Behind the spar of a drone's right wing, between the boom and the aileron servo, the two 1 mm skins need continuous support against about 1.1 kPa of air load. The space runs from a rib face at x 540 to a servo frame at x 1077 from the centreline; the section is a Clark Y thickened 1.1 times on a flat underside, its chord falls from 312 mm at x 165 to 208 at x 1450 on a straight trailing edge, and a 12 mm wide spar cap lies centred 60% of the chord ahead of that edge. A short rib with its inboard face at x 796.5 runs aft from an aileron web whose front face is about 74 mm ahead of the trailing edge, three servo wires of 1.4 mm cross from 141 mm ahead of it at the boom to 104 mm at the servo, and 150 cores are used a year.

Support over a whole area at very little weight calls for rigid foam. The underside is flat, so the block lies on it while a router cuts the top and the outline in one set-up.

The core runs from x 540.5 to 1075, clear of the rib and the servo frame, and starts 0.6 mm behind the spar cap. It is 0.15 mm smaller than the skins' inside for glue. Inboard of the short rib it reaches back to 88% of the chord; further aft the foam would become a feather edge that breaks in handling. Outboard it stops in front of the aileron's web.

That step makes an inside corner that a round cutter can't leave sharp. A 12.7 mm relief there lets the corner of rib and web seat fully.

The wires lie in a groove 6.35 mm wide, open at the top, with its floor 7 mm above the wing's underside. They can be laid in before the upper skin closes.

The model, in CadQuery:

```python
"""Starboard middle rear core. It is drawn as its port twin and mirrored at the end, so the finished core lies at x -540.5 to -1075 from the centreline."""

import math
import cadquery as cq

SKIN = 1.0
PLY = 3
BOND = 0.15
CLARK_Y = ((0, 3.5, 3.5), (1.25, 5.45, 1.93), (2.5, 6.5, 1.47), (5, 7.9, 0.93), (10, 9.6, 0.42), (15, 10.68, 0.15), (20, 11.36, 0.03), (30, 11.7, 0),
           (40, 11.4, 0), (50, 10.52, 0), (60, 9.15, 0), (70, 7.35, 0), (80, 5.22, 0), (90, 2.8, 0), (100, 0, 0))
FLAT_FROM = 30

# The wing's frame has x along the trailing edge and z = 0 on the flat underside.
ROOT, TIP = 165, 1450
ROOT_CHORD, TIP_CHORD = 312, 208
THICK = 1.1
FLAP, FLAP_FROM, FLAP_TO = 55, 800, 1420
SERVO_Y = -96
INCIDENCE = math.atan(CLARK_Y[0][1] * THICK / 100)  # of the chord against the flat underside, in radians

AILERON_RIB = 798
FIRST, LAST = 540.5, 1075
CORE_LAST, CORE_GAP, CORE_RELIEF, LEAD_GROOVE, GROOVE_Z = 88, 0.6, 12.7, 6.35, 7
SPAR_AT = 0.6
CAP_W = 12
DUCT_Y = -140
SERVO_MIDDLE = (-15, -8)


def chord_at(x):
    return ROOT_CHORD + (TIP_CHORD - ROOT_CHORD) * (x - ROOT) / (TIP - ROOT)


def between(rows, at):
    """The row at that station, on curves that pass through the given rows and never overshoot them."""
    k = min(max(sum(r[0] <= at for r in rows) - 1, 0), len(rows) - 2)

    def rate(i, c):
        return (rows[i + 1][c] - rows[i][c]) / (rows[i + 1][0] - rows[i][0])

    def slope(i, c):
        if i in (0, len(rows) - 1):
            return rate(min(i, len(rows) - 2), c)
        p, q, a, b = rate(i - 1, c), rate(i, c), rows[i][0] - rows[i - 1][0], rows[i + 1][0] - rows[i][0]
        return 3 * (a + b) / ((a + 2 * b) / p + (2 * a + b) / q) if p * q > 0 else 0

    h = rows[k + 1][0] - rows[k][0]
    t = (at - rows[k][0]) / h
    return [at] + [(1 + 2 * t) * (1 - t) ** 2 * rows[k][c] + t * (1 - t) ** 2 * h * slope(k, c) + t * t * (3 - 2 * t) * rows[k + 1][c] + t * t * (t - 1) * h * slope(k + 1, c) for c in range(1, len(rows[0]))]


def foil_point(chord, side, s):
    """On the inside of the upper (1) or lower (-1) skin, from the nose (s = 0) to the trailing edge at the origin (s = 1)."""
    rows = [(math.sqrt(p / 100), (upper if side > 0 else lower) - CLARK_Y[0][1] * (1 - p / 100)) for p, upper, lower in CLARK_Y]
    return cq.Vector(chord * (s * s - 1), chord * THICK * between(rows, s)[1] / 100)


def foil_side(chord, side, grow, last):
    """The edges of one side of a section, grown outward, from the nose to the station last."""
    stations = [math.sqrt(p / 100) for p, _, _ in CLARK_Y if p <= (last if side > 0 else FLAT_FROM)]
    ways = [(foil_point(chord, side, s + 1e-4) - foil_point(chord, side, s - 1e-4)).normalized() for s in stations]
    if side < 0:
        ways[-1] = foil_point(chord, side, stations[-1]).normalized() * -1
    points = [foil_point(chord, side, s) + cq.Vector(-w.y, w.x) * (grow * side) for s, w in zip(stations, ways)]
    curve = cq.Edge.makeSpline(points, tangents=[ways[0], ways[-1]], parameters=stations)
    if side > 0:
        return [curve]
    return [curve, cq.Edge.makeLine(points[-1], points[-1] + ways[-1] * (chord * (last - FLAT_FROM) / 100 / ways[-1].x))]


def foil(x, grow, last):
    """A section of the wing at x, standing on the plane where the two skins part."""
    chord = chord_at(x)
    upper, lower = foil_side(chord, 1, grow, last), foil_side(chord, -1, grow, last)
    wire = cq.Wire.assembleEdges([*upper, cq.Edge.makeLine(upper[-1].endPoint(), lower[-1].endPoint()), *lower[::-1]])
    plane = cq.Plane(
        origin=(x, 0, SKIN / math.cos(INCIDENCE)),
        xDir=(0, math.cos(INCIDENCE), -math.sin(INCIDENCE)),
        normal=(1, 0, 0),
    )
    return wire.moved(cq.Location(plane))


def roof(x, y):
    """Height of the upper skin's inside."""
    chord, along = chord_at(x), y
    for _ in range(3):
        spot = foil_point(chord, 1, math.sqrt(1 + along / chord))
        along = (y - spot.y * math.sin(INCIDENCE)) / math.cos(INCIDENCE)
    return SKIN / math.cos(INCIDENCE) - spot.x * math.sin(INCIDENCE) + spot.y * math.cos(INCIDENCE)


def rear_web_y():
    # the seal turns under the upper skin
    seal_radius = round(min(roof(x, -FLAP) for x in (FLAP_FROM, FLAP_TO)) - 0.5, 1)
    return -FLAP - seal_radius - PLY / 2


def core_step_y():
    """Where the cores end in front of the aileron's web."""
    return rear_web_y() - PLY / 2 - BOND


def front(x):
    return (x, -SPAR_AT * chord_at(x) + CAP_W / 2 + CORE_GAP)


def back(x):
    return (x, (CORE_LAST / 100 - 1) * chord_at(x))


step = AILERON_RIB - PLY / 2 - BOND
corner = (step, core_step_y())
plan = [front(FIRST), front(LAST), (LAST, core_step_y()), corner, back(step), back(FIRST)]

# It carries both skins behind the spar; the leads lie in a groove in its top.
wing_body = cq.Solid.makeLoft([foil(x, -BOND, 90) for x in (FIRST - 10, LAST + 10)])
core = cq.Workplane("XY").polyline(plan).close().extrude(50).intersect(cq.Workplane(obj=wing_body))

# From the boom's ribs to the aileron servo, in plan.
start = cq.Vector(FIRST - 10, DUCT_Y - 1)
end = cq.Vector(LAST + 10, SERVO_Y + SERVO_MIDDLE[1])
way = end - start
middle = (start + end) * 0.5
lead_groove = (
    cq.Workplane("XY", origin=(middle.x, middle.y, GROOVE_Z))
    .slot2D(way.Length + LEAD_GROOVE, LEAD_GROOVE, math.degrees(math.atan2(way.y, way.x)))
    .extrude(50)
)

# clears the corner for the aileron rib
relief = cq.Workplane("XY").moveTo(*corner).circle(CORE_RELIEF / 2).extrude(50, both=True)

result = core.cut(lead_groove).cut(relief).mirror("YZ")
```
